Two shafts in a spacecraft actuator each run on a pair of small ball bearings, 6 x 10 x 3 mm, whose inner rings are 7.3 mm outside. In each pair the outer rings are bonded against the two sides of a land, 2 mm wide and 9 mm in the bore. A nut on the shaft pushes the inner rings toward each other, and this part, on the 5.996 mm journal between them, decides how far they go. The pair should end up without play and with about 15 N of preload, although bearings differ. With two in each actuator, 120 are needed a year.

If the inner rings stood exactly as far apart as the outer ones, the bearings would keep their own play. The spacer is therefore 0.05 mm shorter than the land, 1.95 mm against 2, and the nut can be tightened hard without overloading the balls. That length is nominal: each spacer is ground to suit its measured bearing pair.

It is a plain ring of 303 stainless steel, turned, reamed and parted off. The parted face is the one that is ground, and it must come out parallel, or it would tilt the inner rings.

The outside is 7.2 mm, just under the inner rings' 7.3, so it touches nothing else and clears the land by 0.9 mm all round. The bore is 6.03 mm, an easy slip fit, because the spacer has nothing to centre.

The model, in build123d:

```python
"""Preload spacer."""

from build123d import *

EDGE = 0.3  # added to SHAFT_INNER_LAND for the outside diameter; the ring has no chamfers
SLIP = 0.03
SHAFT_BEARING = (6, 10, 3)
JOURNAL_D = SHAFT_BEARING[0]
LAND_W, PRELOAD = 2, 0.05
SHAFT_INNER_LAND = 6.9
SPACER_D, PRELOAD_T, PRELOAD_BORE = SHAFT_INNER_LAND + EDGE, LAND_W - PRELOAD, JOURNAL_D + SLIP
PRELOAD_SPACER = ([(SPACER_D, 0), (SPACER_D, PRELOAD_T)], [(PRELOAD_BORE, 0), (PRELOAD_BORE, PRELOAD_T)])


def chamfered(contour):
    """The outside and the inside of a turned contour as (diameter, z), with their chamfers worked in."""
    outside, inside = contour
    loop = outside + inside[::-1]
    corners = []
    for before, (d, z, *chamfer), after in zip(loop[-1:] + loop, loop, loop[1:] + loop):
        ways = [Vector((other[0] - d) / 2, other[1] - z).normalized() * chamfer[0] for other in (before, after) if chamfer]
        corners.append([(d + 2 * way.X, z + way.Y) for way in ways] or [(d, z)])
    return sum(corners[: len(outside)], []), sum(corners[len(outside) :], [])[::-1]


def half_section(contour):
    outside, inside = chamfered(contour)
    with BuildSketch(Plane.XZ) as section:
        Polygon(*[(d / 2, z) for d, z in outside + inside[::-1]], align=None)
    return section.sketch


with BuildPart() as part:
    revolve(half_section(PRELOAD_SPACER), Axis.Z)

result = part.part
```
